A vacuum gripper that lifts rows of boxes needs a skirt along each of its two long sides, closing the gap between frame and box tops. Each skirt fits on the flat outer face of a frame rail 540 mm long, held by four M6 screws in a level row, 85 and 230 mm to either side of the middle. The lips of the suction cups are 100 mm below these screws. Since cups and boxes vary, the skirt's lower edge must be adjustable by hand tools from 92 to 104 mm below the screws. It carries no boxes, only knocks, but every gram counts against the robot's payload. 600 pieces a year.

Weight decides the material. At 540 × 116 mm a 3.04 mm sheet of 5052-H32 weighs 0.5 kg; the same sheet in steel would weigh 1.5 kg, and there are two on each gripper. This alloy also resists corrosion well enough to be left bright.

The plate is a plain laser-cut rectangle, as long as the rail, with 3 mm corners. It needs no bend, because the rail backs it along its upper part.

Height is set by four upright slots, 6.6 mm wide and 22 mm long. An M6 screw can travel 22 − 6.6 = 15.4 mm in them, which puts the lower edge anywhere from 90 to 106 mm below the screws, a little more than asked at both ends. The slots start 7 mm below the top edge. Edges are broken 0.3 mm on both sides, since hands and cartons touch them.

CAD program (CadQuery, mm):

```python
"""Side plate. x = 0 on the rail's outer face, y = 0 at the rail's middle, z = 0 lies 58 mm above the screws; drawn with its lower edge 94 mm below them."""

import cadquery as cq

CLEAR = {3: 3.4, 4: 4.5, 5: 5.5, 6: 6.6, 8: 9, 10: 11, 12: 13.5}
RAIL_L = 540
SIDE_T, SIDE_TOP, SIDE_H, SIDE_SCREWS, SIDE_SCREW_Z = 3.04, -36, 116, (-230, -85, 85, 230), -58

END = "YZ"  # sketches in y and z; its normal is +x

plate = (
    cq.Workplane(END)
    .center(0, SIDE_TOP - SIDE_H / 2)
    .rect(RAIL_L, SIDE_H)
    .extrude(SIDE_T)
    .edges("|X")
    .fillet(3)
)

# Laser-cut holes
holes = (
    cq.Workplane(END)
    .pushPoints([(y, SIDE_SCREW_Z + 4) for y in SIDE_SCREWS])
    .slot2D(22, CLEAR[6], 90)
    .extrude(SIDE_T)
)

result = plate.cut(holes)
```
